- First gear on a small drive motor; it turns a reduction of 3.79:1.
- Motor shaft: 2 mm, with a flat 0.5 mm from its axis. Stall torque 15 mN m, 5,600 rpm unloaded.
- Mating wheel: acetal, 53 teeth, module 0.6, 20°, profile shift -0.25, face 4 mm, on a centre distance of 20.1 mm.
- Axial room along the shaft: from 0.6 mm before the wheel's near face to 1.2 mm past its far face, where a fixed keeper stands.
- Greased, closed case; both directions, frequent reversals.
- 200,000 a year.

Ratio and centre distance call for 14 teeth. At 20° so few teeth would be undercut unless shifted by at least (17 - 14) / 17 = 0.18. A shift of +0.25 clears that and balances the wheel's -0.25, so the centres stay at 20.1 mm.

Stall puts 15 / 4.2 = 3.6 N on a tooth, about 5 MPa at the root, so plastic is ample. Nylon is chosen because it wears better against acetal than acetal does, and it runs quietly at motor speed.

The face is 5 mm against the wheel's 4 mm. The pinion is pressed on so that it stands out 0.4 mm before the wheel's near face and 0.6 mm past its far face, so the wheel stays fully in mesh despite its own axial play. The bore is 1.95 mm for a light press, and its flat carries the torque, so the grip need not. The keeper stops it if the press relaxes; the pinion's near end then lies 1.2 + 4 - 5 = 0.2 mm inside the wheel's face, which leaves 3.8 mm in mesh. A pin gate on the end face keeps the teeth clean.

The part in OpenSCAD (millimetres):

```openscad
// Wheel pinion.

$fn = 96;

MODULE = 0.6;
PINION_TEETH = 14;
SHIFT = 0.25;
BACKLASH = 0.1;
PINION_W = 5;
WHEEL_SHAFT = 2;
SHAFT_FLAT = 0.5;

FLANK_STEPS = 8;
eps = 0.01;

function toward(length, angle) = length * [cos(angle), sin(angle)];

// Centre of the circle through three points
function arc_centre(a, b, c) =
    let (p = b - a, q = c - a, d = 2 * (p.x * q.y - p.y * q.x))
    a + [q.y * (p * p) - p.y * (q * q), p.x * (q * q) - q.x * (p * p)] / d;

// Points of the arc from a through b to c
function arc(a, b, c) =
    let (
        m = arc_centre(a, b, c),
        r = norm(a - m),
        from = atan2(a.y - m.y, a.x - m.x),
        to = atan2(c.y - m.y, c.x - m.x)
    )
    [for (i = [0:FLANK_STEPS]) m + toward(r, from + (to - from) * i / FLANK_STEPS)];

// A spur gear of 20 degrees, one tooth on +x.
module teeth(count, module_size, shift = 0) {
    pitch = module_size * count / 2;
    base = pitch * cos(20);
    tip = pitch + module_size * (1 + shift);
    root = pitch - module_size * (1.25 - shift);
    start = max(base, root);
    at_pitch = (PI / 2 + 2 * shift * tan(20) - BACKLASH / module_size) / count;

    // Half the angle of a tooth at radius r
    function half(r) =
        let (roll = acos(min(1, base / r)))
        (at_pitch + tan(20) - tan(roll)) * 180 / PI - 20 + roll;

    // One flank, from root to tip
    flank = [
        if (start > root) toward(root, half(start)),
        each arc([for (r = [start, (start + tip) / 2, tip]) toward(r, half(r))][0],
                 toward((start + tip) / 2, half((start + tip) / 2)),
                 toward(tip, half(tip)))
    ];
    tooth = [
        for (p = flank) [p.x, -p.y],
        for (i = [len(flank) - 1:-1:0]) flank[i]
    ];

    polygon([
        for (k = [0:count - 1])
            let (middle = 360 * k / count)
            for (p = tooth)
                [p.x * cos(middle) - p.y * sin(middle),
                 p.x * sin(middle) + p.y * cos(middle)]
    ]);
}

module d_shaft() {
    difference() {
        circle(d = WHEEL_SHAFT - 0.05);
        translate([WHEEL_SHAFT / 2 - SHAFT_FLAT, -2])
            square([2 - (WHEEL_SHAFT / 2 - SHAFT_FLAT), 4]);
    }
}

module wheel_pinion() {
    difference() {
        linear_extrude(PINION_W)
            teeth(PINION_TEETH, MODULE, SHIFT);
        // on the motor's D shaft
        translate([0, 0, -eps])
            linear_extrude(PINION_W + 2 * eps)
                d_shaft();
    }
}

wheel_pinion();
```
